A motor-driven cuff lifts a patient's thigh at every step. Between the thigh and the cuff's hard parts goes this liner.

- It lies inside a fabric band, 75 mm wide, whose inside has a 40 mm flat at the bottom and rises on each side with a 52 mm radius.
- Under the band is a steel cradle. Its rims end 45° up each side, plus 6 mm.
- Datum: the middle of the flat. Four M3 screws sit 12.5 mm either side of it and 10 mm either way along the thigh, their heads level with the band. They must stay reachable with a key.
- Four rivet caps stand 0.9 mm proud of the band.
- The thigh presses with about 175 N in use and 570 N in a spasm.
- Skin and clothing contact; replaceable. 300 a year.

What hurts a thigh here is the steel rim, so the liner must reach past it. It follows the band to 70° on each side, plus 6 mm, which puts its edge about 23 mm beyond the cradle's. At the band's full 75 mm width it spreads the 570 N of a spasm over roughly 95 cm², or 60 kPa.

Foam 6 mm thick buries the rivet caps and still bends easily round the curve. It must be firm: soft upholstery foam is crushed nearly flat by the 18 kPa of normal use, and the caps would then press through. So order closed-cell EVA or cross-linked polyethylene foam that loses no more than half its thickness at 60 kPa. That leaves 3 mm over the band and 2 mm over the caps in a spasm, and it doesn't soak up sweat. A moulded pad would need a tool for a shape that flat foam takes by itself, so the liner is cut flat, about 172 × 75 mm, and glued into the band. A worn one is then cheap to replace.

Four 7 mm holes over the screws let a key through, so the cuff can be taken off without peeling the liner out.

CAD program (build123d, mm):

```python
"""Cuff liner."""

import math
from build123d import *

RIVET_HOLE = 4.2
RIVET_INSET = 11
CUFF_W = 75
CUFF_FLAT = 40
CUFF_R = 52
LINER_T = 6
LINER_WRAP = 70
Z = Vector(0, 0, 1)
SIDES = (-1, 1)  # either way from the middle


def outline(*corners):
    """A polygon of (x, y) corners; (x, y, r) is a rounded one."""
    with BuildSketch() as shape:
        Polygon(*[c[:2] for c in corners], align=None)
        for x, y, r in (c for c in corners if len(c) == 3):
            fillet(shape.vertices().sort_by_distance((x, y, 0))[0], r)
    return shape.sketch


def allowance(angle, radius, t):
    """The length of flat that a bend takes up."""
    return math.radians(abs(angle)) * (radius + t * (0.38 if radius <= t else 0.43 if radius <= 3 * t else 0.5))


def bend_frame(a, b, angle, radius, t):
    """A bend's axis, the flat's run straight across it, and the move that it gives its flange."""
    a, line = Vector(a), (Vector(b) - Vector(a)).normalized()
    run = Z.cross(line) * allowance(angle, radius, t)
    axis = Axis(a - run / 2 + Z * (t + radius if angle > 0 else -radius), line * math.copysign(1, angle))
    return axis, run, Pos(axis.position) * Location((0, 0, 0), tuple(axis.direction), abs(angle)) * Pos(-axis.position - run)


def folded(blank, t, bends, base=(0, 0)):
    """Sheet from z = 0 to t, folded about each (from, to, angle, radius); the flange lies left of its line, which the blank's edges may cross aslant."""
    zones = []
    for a, b, angle, radius in bends:
        axis, run, move = bend_frame(a, b, angle, radius, t)
        edge = blank.edges().sort_by_distance(Vector(a))[0] % 0.5
        zones.append((Vector(a), Vector(b), edge * (run.dot(run) / edge.dot(run)), run, abs(angle), axis, move))
    flats = blank.cut(*[Face(Wire.make_polygon([a - edge / 2, b - edge / 2, b + edge / 2, a + edge / 2])) for a, b, edge, *_ in zones]).faces()

    def grow(point, place):
        flat = next(f for f in flats if f.is_inside(point))
        yield Solid.extrude(flat, Z * t).moved(place)
        for a, b, edge, run, angle, axis, move in zones:
            beyond = edge / 2 + run.normalized() * 0.05
            if flat.is_inside((a + b) / 2 - beyond):
                p, q, drift, steps = a - edge / 2, b - edge / 2, edge - run, 3 + int(angle / 15)
                section = Wire.make_polygon([p, q, q + Z * t, p + Z * t])
                if drift.length < 0.001:
                    yield Solid.revolve(Face(section), angle, axis).moved(place)
                else:
                    yield Solid.make_loft([section.rotate(axis, angle * k / steps).translate(drift * k / steps) for k in range(steps + 1)]).moved(place)
                yield from grow((a + b) / 2 + beyond, place * move)

    first, *rest = grow(Vector(base), Location())
    return first.fuse(*rest).clean()


def strip(path, width, t, back=(), holes=(), riveted=False):
    """Blank, thickness, bends and base point of a strip that follows path along x, and back along -x.

    Each is straight lengths and (angle, radius) or (angle, radius, slant) bends. With riveted, the path's end has two rivet holes.
    """
    ends, bends = [], []
    for s, parts in ((1, path), (-1, back)):
        x = 0
        for part in parts:
            if isinstance(part, tuple):
                angle, radius, slant = (*part, 0)[:3]
                part, lean = allowance(angle, radius, t) / math.cos(math.radians(slant)), math.tan(math.radians(slant)) * width / 2
                bends.append(((s * (x + part / 2 + lean), s * width / 2), (s * (x + part / 2 - lean), -s * width / 2), angle, radius))
            x += part
        ends.append(s * x)
    with BuildSketch() as blank:
        add(outline((ends[1], -width / 2), (ends[0], -width / 2), (ends[0], width / 2), (ends[1], width / 2)))
        for point in [*holes, *end_rivets(ends[0], width) * riveted]:
            with Locations(point):
                Circle(RIVET_HOLE / 2, mode=Mode.SUBTRACT)
    return blank.sketch, t, bends, (0 if back else path[0] / 2, 0)


def end_rivets(end, width):
    return [(end - RIVET_INSET, s * (width / 2 - RIVET_INSET)) for s in SIDES]


CARRIAGE_HOLES = [(a * 12.5, b * 10) for a in SIDES for b in SIDES]


def round_the_screws(flat, t, bends, _):
    with BuildSketch() as blank:
        add(flat)
        with Locations(*CARRIAGE_HOLES):
            Circle(3.5, mode=Mode.SUBTRACT)
    return blank.sketch, t, bends, (0, 0)


def cuff_liner_sheet():
    side = [CUFF_FLAT / 2, (LINER_WRAP, CUFF_R - LINER_T), LINER_T]
    return round_the_screws(*strip(side, CUFF_W, LINER_T, side))


result = folded(*cuff_liner_sheet())
```
